A conveyor's drive shaft has a shoulder on the inner side of one ball bearing, and this part must hold the bearing's inner ring against it from the outer side. Measured outward from the ring's outer face, the bearing's housing continues for 7 mm with an 18 mm bore, and a coupling hub begins at 20 mm. The shaft is 9.96 mm in diameter there, with a flat 4.5 mm from its axis that starts at 9 mm and runs on under the coupling. The inner ring is 15.1 mm across; the seal and outer ring must not be touched. A belt that runs askew can push the shaft endways with about 55 N, at up to 92 rpm. Make one a year. It has to come off again for service.

The ring lies 7 mm deep in an 18 mm hole, so the collar needs a nose. The nose is 14 mm across and 9 mm long. It presses only on the 15.1 mm inner ring, clears the housing's bore by 2 mm all round, and keeps the wider body 2 mm off the housing.

The body is 22 mm across and 10 mm long. Its 6 mm wall holds 5.5 mm of an M4 × 6 set screw, with the head end 0.5 mm below the surface. The screw sits in the middle of the body, 14 mm from the ring, where it meets the flat. Once the coupling is off and the screw is loosened, the collar slides off.

The total length of 19 mm leaves 1 mm to the coupling.

It is turned from stainless steel 303 and reamed to 10 mm before parting off, so the nose's face runs square to the bore.

The model, in OpenSCAD:

```openscad
// Shaft collar. Its end toward the coupling is z = 0; the nose meets the bearing's inner ring at z = 19.

$fn = 96;
eps = 0.01;

LEAD_IN = 0.5;
B6000 = [10, 15.1, 26, 8];
COLLAR_D = 22;
COLLAR_L = 10;
COLLAR_NOSE_D = 14;
COLLAR_NOSE_L = 9;

// Revolves a half section, given as [diameter, z], about z.
module turned(profile) {
    rotate_extrude()
        polygon([for (p = profile) [p[0] / 2, p[1]]]);
}

COLLAR_OUTLINE = [
    [COLLAR_NOSE_D, COLLAR_L + COLLAR_NOSE_L],
    [COLLAR_NOSE_D, COLLAR_L],
    [COLLAR_D - 2 * LEAD_IN, COLLAR_L],
    [COLLAR_D, COLLAR_L - LEAD_IN],
    [COLLAR_D, 0]
];

length = COLLAR_L + COLLAR_NOSE_L;

difference() {
    turned(concat([[0, length]], COLLAR_OUTLINE, [[0, 0]]));

    translate([0, 0, -eps])
        cylinder(d = B6000[0], h = length + 2 * eps);
    translate([0, 0, length - LEAD_IN])
        cylinder(r1 = B6000[0] / 2, r2 = B6000[0] / 2 + LEAD_IN + eps, h = LEAD_IN + eps);

    translate([0, 0, COLLAR_L / 2])
        rotate([0, 90, 0])
            cylinder(d = 4, h = COLLAR_D / 2 + eps);
}
```
